Under a turning camera arm, the hub has an open pocket where cables come out of a hollow shaft. It needs a closure that can be taken off for service.

- Pocket: 54 mm across, centred on the shaft's axis, open downward in a flat face.
- M3 threads in that face on a 33 mm radius, at 0, 105 and 255° from the forward direction.
- Grip flutes round the hub's front half cut into the face to within 38.5 mm of the axis.
- A 2 mm optical fibre leaves the pocket 20 mm ahead of the axis, through a split grommet made for a 9 mm hole in 1.5 mm sheet.
- No load but its own weight and the air.
- Rain and spray, -10 to +40 °C; it is bedded in sealant.
- 20 a year.

It only has to keep water out and hold a grommet, so a flat disc does the job. The grommet asks for 1.5 mm sheet, and I use that thickness throughout: 5052-H32, which stands up well to wet, cut by laser in one pass.

The disc is 74 mm across. It covers the pocket with a 10 mm wide land all round for the sealant, and ends 1.5 mm inside the grip flutes, so no edge hangs over them. From the screw holes to the rim 2.3 mm is left.

Three 3.4 mm holes match the threads. Their uneven spacing lets the cap go on only with the fibre's hole forward. That hole, 9 mm across and 20 mm from the axis, lies wholly over the pocket, and the grommet's rim stays clear of the nearest screw head.

The part in FreeCAD (millimetres):

```python
"""Hub cap."""

from math import cos, radians, sin

import FreeCAD as App
import Part
from FreeCAD import Vector

CLEAR = {2.5: 2.9, 3: 3.4, 4: 4.5, 5: 5.5, 6: 6.6}
SKIN = 1.5  # cover plates and floors
HUB_CAP_D = 74
HUB_CAP_SCREWS, CAP_SCREW_R, FIBRE_PORT = (0, 105, 255), 33, (20, 0)
WAY = 9


def polar(r, angle, z=0):
    return Vector(r * cos(radians(angle)), r * sin(radians(angle)), z)


def around(r, angles, z=0):
    return [polar(r, a, z) for a in angles]


cap = Part.makeCylinder(HUB_CAP_D / 2, SKIN)
holes = [Part.makeCylinder(CLEAR[3] / 2, SKIN, p) for p in around(CAP_SCREW_R, HUB_CAP_SCREWS)]
holes.append(Part.makeCylinder(WAY / 2, SKIN, Vector(*FIBRE_PORT, 0)))
cap = cap.cut(holes)

result = cap
Part.show(result)
```
